- One of two vertical guide rods in a sliding router frame; it runs in two ball bushes for 16 mm shafts, 53 mm between centres.
- Datum: the top of the frame's lower cross-piece.
- The upper cross-piece is 295 mm above it, set by two uprights held to 0.03 mm; the rod must neither hold the frame open nor be bowed by it.
- Each cross-piece has an 8 mm H7 seat, 3 mm deep with a 0.5 mm chamfer at its mouth, and a 5.5 mm hole for an M5 screw that reaches at most 11 mm beyond the cross-piece's face.
- Load: 12.5 N sideways, up to 132.5 mm below the lower bush; deflection there under 0.05 mm.
- Balls roll on the surface, in dust.
- 20 a year.

Rolling balls would soon mark soft steel, so the rod is bought as hardened, ground 16 mm shafting and only its ends are worked. Bending is no trouble: 12.5 x 132.5 = 1,660 N mm over a section modulus of 402 mm³ gives 4 MPa, and the end moves by about 0.02 mm.

The shoulders are faced 295 mm apart within 0.03 mm, to match the uprights. An M5 screw in a clearance hole can't place the rod, so each end has a turned spigot, 7.96 mm in diameter and 2.5 mm long. It enters the seat with 0.04 mm of play and stops short of its floor, which leaves the shoulder to carry the clamping force.

A 0.4 mm radius fills the corner at the spigot's root. The threads are 16 mm deep from the spigot's end, a little more than the screw needs. A 0.8 mm chamfer at the shoulders helps the rod into the bushes' seals.

CAD program (build123d, mm):

```python
"""Z rod. Ground h6 shafting with a tapped spigot at each end. The lower shoulder lies on z = 0."""

from build123d import *

CORE = {3: 2.5, 4: 3.3, 5: 4.2, 6: 5}  # tap drills
TAP_RUN = 2  # the drill goes on so far under a thread
SHAFT_D = 16
UPRIGHT_L = 295
SPIGOT_D, SPIGOT_L, SPIGOT_PLAY, SPIGOT_ROOT, ROD_TAP = 8, 2.5, 0.04, 0.4, 16  # bored seats in both members keep the rods parallel
LOW = (Align.CENTER, Align.CENTER, Align.MIN)
HIGH = (Align.CENTER, Align.CENTER, Align.MAX)
RIGHT = (1, 0, 0)
REAR = (0, 1, 0)
UP = (0, 0, 1)
DOWN = (0, 0, -1)


def place(origin, z=UP, x=None):
    """A place at origin, with its own z and x along the given directions."""
    return Plane(origin, x_dir=x or (REAR if abs(z[0]) > 0.99 else RIGHT), z_dir=z).location


def tapped(places, d, depth):
    """Blind threads down from each place, with the tap drill's run and point under them."""
    r, end = CORE[d] / 2, depth + TAP_RUN
    with BuildPart(mode=Mode.PRIVATE) as hole:
        with BuildSketch(Plane.XZ):
            Polygon((0, 0), (0, -end - 0.6 * r), (r, -end), (r, -depth), (d / 2, -depth), (d / 2, 0), align=None)
        revolve(axis=Axis.Z)
    return [p * hole.part for p in places]


SHAFT_CHAMFER, SPIGOT_CHAMFER = 0.8, 0.3

ends = [place((0, 0, -SPIGOT_L), DOWN), place((0, 0, UPRIGHT_L + SPIGOT_L))]
with BuildPart() as rod:
    Cylinder(SHAFT_D / 2, UPRIGHT_L, align=LOW)
    chamfer(rod.edges().filter_by(GeomType.CIRCLE), SHAFT_CHAMFER)
    with Locations(*ends):
        Cylinder((SPIGOT_D - SPIGOT_PLAY) / 2, SPIGOT_L, align=HIGH)
    fillet(rod.edges().filter_by(GeomType.CIRCLE).group_by(SortBy.RADIUS)[0].sort_by(Axis.Z)[1:3], SPIGOT_ROOT)
    levels = rod.edges().group_by(Axis.Z)
    chamfer(levels[0] + levels[-1], SPIGOT_CHAMFER)
    add(tapped(ends, 5, ROD_TAP), mode=Mode.SUBTRACT)

result = rod.part
```
